Please design the inner wall of the two ball turns at one end of a linear guide carriage. The end cap forms the outer wall and can be hollowed to hold your part, which the body's end face then traps.

Sizes are from the rail's middle, from a datum 6 mm above its foot, and outward from the body's end. The track is 6.8 in diameter for 6.35 balls. On each side it leaves (14.65, 7.95), runs 11.8 outward at 40° above level, then 16.7 square to that, up and inward, and enters a 9 mm bore at (12.95, 28.33). In the bore a loose sleeve, 6.8 inside, carries the track on; when centred, it ends 1.8 short of the body's end. Its line lies 7.5 out, with bends of 5.9 radius. Keep the rail's channel free, 30 wide and 18.5 high.

Grease arrives at (0, 26) in an open groove 1.8 wide in the cap; cover it and let the grease into both turns. Balls press with 0.1 N. Yearly need: 40,000.

Both turns are served by one moulding: two elbow-shaped saddles joined by a V-shaped bridge. One piece is easier to place than two loose saddles, and the bridge doubles as the lid of the grease groove. At 0.1 N a ball, acetal is strong enough and slides well.

The saddles are 8.6 wide, so the 6.8 track has a shoulder on each side. Everything opens along the rail, with 3° on the saddles' flanks, and the parting lies at the flat back. Slots 3.2 wide and 2.6 deep core out the backs to even the walls. Half spigots, 8.9 outside and 1.5 long, enter the return bores and line the track up with them.

The bridge is 4.4 wide and 1.5 thick, which covers the 1.8 groove with 1.3 to spare on each side. A 1.8 notch in each saddle's flank lets grease into the turn. The gate is at the end of a short stem, away from the balls.

The model, in CadQuery:

```python
"""Turn guide."""

import cadquery as cq

RAIL_W = 28
RAIL_H = 23
BLOCK_H = 42
TOP = 36
RAIL_TOP = TOP - BLOCK_H + RAIL_H
CHANNEL_X, CHANNEL_Y, CHANNEL_R = RAIL_W / 2 + 1, RAIL_TOP + 1.5, 2.3
RACE_X, RACE_Y = 14.5, 8
TILT, TRACK_D, BORE_D, LEAD_IN = 40, 6.8, 9, 0.25
TRACK_SHIFT = cq.Location((0.15, -0.05, 0))  # sets the track off the raceway, so that balls pass the upper edge of the rail's groove
TURN_R, TURN_RISE, TURN_Z = 5.9, 16.7, 7.5
LOOP = cq.Location((RACE_X, RACE_Y, 0)) * TRACK_SHIFT * cq.Location((0, 0, 0), (0, 0, 1), TILT)
BORE = LOOP * cq.Location((2 * TURN_R, TURN_RISE, 0), (0, 0, 1), 90)
SLEEVE_D = BORE_D - 0.1
SPIGOT_L = 1.5
CAP_W = 58.5
CAP_H = 33.5
CAP_T = 12.6
DRAFT = 1
PORT_Y = 26  # 9 over the rail, so that a grease gun's coupler of 15 goes on
BRIDGE_W = 4.4
BRIDGE_T = 1.5
OIL_W = 1.8
SADDLE_W, SADDLE_DRAFT, SADDLE_SLOT_W, SADDLE_SLOT_DEEP = 8.6, 3, 3.2, 2.6
OIL_NOTCH = LOOP * cq.Location((2 * TURN_R - SADDLE_W / 2, 12, 0))
STEM_Y = 31.3


def arch(half_width, top, radius):
    """The room for the rail, open below."""
    return cq.Sketch().rect(2 * half_width, 2 * top).vertices().fillet(radius).reset()


def turn_line(start):
    """The balls' way through one turn, from the height start and back to it."""
    across, lead = 2 * TURN_R, TURN_Z - TURN_R

    def arc(before, end):
        return cq.Edge.makeTangentArc(before.endPoint(), before.tangentAt(1), cq.Vector(*end))

    out = cq.Edge.makeLine(cq.Vector(0, 0, start), cq.Vector(0, 0, lead))
    first = arc(out, (TURN_R, 0, TURN_Z))
    second = arc(first, (across, TURN_R, TURN_Z))
    climb = cq.Edge.makeLine(second.endPoint(), cq.Vector(across, TURN_RISE - TURN_R, TURN_Z))
    third = arc(climb, (across, TURN_RISE, lead))
    back = cq.Edge.makeLine(third.endPoint(), cq.Vector(across, TURN_RISE, start))
    return cq.Wire.assembleEdges([out, first, second, climb, third, back])


def track():
    """The room for the balls in the right turn."""
    balls = (
        cq.Workplane(cq.Plane(origin=(0, 0, -SPIGOT_L), xDir=(1, 1, 0), normal=(0, 0, 1)))
        .circle(TRACK_D / 2)
        .sweep(turn_line(-SPIGOT_L), transition="transformed")
    )
    return balls.val().moved(LOOP)


def half_spigot():
    """Half of the short tube that enters the return bore, with a lead-in for the bore and one for the balls."""
    half = cq.Workplane("XY").box(SLEEVE_D, 2 * SLEEVE_D, 4 * SPIGOT_L).translate((-SLEEVE_D / 2, 0, 0))
    spigot = (
        cq.Workplane("XY", origin=(0, 0, -SPIGOT_L))
        .circle(SLEEVE_D / 2)
        .circle(TRACK_D / 2)
        .extrude(SPIGOT_L)
        .faces("<Z")
        .edges()
        .chamfer(LEAD_IN)
        .intersect(half)
    )
    return spigot.val().moved(BORE)


def bridge_line(width):
    """A strip from the port down to the right saddle."""
    port, notch = cq.Vector(0, PORT_Y, 0), cq.Vector(*OIL_NOTCH.toTuple()[0])
    run = notch - port
    plane = cq.Plane(origin=(port + notch) * 0.5, xDir=run, normal=(0, 0, 1))
    return cq.Workplane(plane).slot2D(run.Length + width, width)


def elbow(width, inset):
    """A strip under the turn, which stops short of both rows by inset."""
    across, end, half = 2 * TURN_R, TURN_RISE - inset, width / 2
    return (
        cq.Workplane("XY")
        .moveTo(inset, -half)
        .lineTo(across - TURN_R, -half)
        .tangentArcPoint((across + half, TURN_R), relative=False)
        .lineTo(across + half, end)
        .lineTo(across - half, end)
        .lineTo(across - half, TURN_R)
        .tangentArcPoint((across - TURN_R, half), relative=False)
        .lineTo(inset, half)
        .close()
    )


def guide_blank():
    """The right saddle and half the bridge."""
    saddle = (
        cq.Workplane("XY", origin=(0, TURN_RISE - CAP_H, 0))
        .box(CAP_W, CAP_H, TURN_Z, centered=False)
        .faces(">Z")
        .edges("<X or >Y")
        .fillet(TURN_R)
        .intersect(elbow(SADDLE_W, -1).extrude(CAP_T, taper=SADDLE_DRAFT))
    )
    right = cq.Workplane("XY").box(CAP_W, 2 * CAP_W, CAP_T, centered=(False, True, True))
    stem = cq.Workplane("XY", origin=(0, PORT_Y, 0)).box(
        BRIDGE_W / 2, STEM_Y - PORT_Y, BRIDGE_T, centered=False
    )
    bridge = bridge_line(BRIDGE_W).extrude(BRIDGE_T).intersect(right).union(stem)
    return cq.Workplane(obj=saddle.val().moved(LOOP)).union(bridge)


def saddle_slot():
    """The core-out in the right saddle's back."""
    slot = elbow(SADDLE_SLOT_W, TURN_R - 1).extrude(SADDLE_SLOT_DEEP, taper=SADDLE_DRAFT)
    return slot.val().moved(LOOP)


channel = (
    cq.Workplane("XY")
    .placeSketch(arch(CHANNEL_X, CHANNEL_Y, CHANNEL_R))
    .extrude(CAP_T, taper=-DRAFT)
)

# oil notch up the saddle's flank, square to it
oil_notch = (
    cq.Workplane(cq.Plane(OIL_NOTCH))
    .workplane(offset=BRIDGE_T)
    .slot2D(2 * OIL_W, OIL_W)
    .extrude(CAP_T, taper=-DRAFT)
)

result = (
    guide_blank()
    .union(half_spigot())
    .cut(track())
    .cut(channel)
    .cut(oil_notch)
    .cut(saddle_slot())
    .mirror("YZ", union=True)
)
```
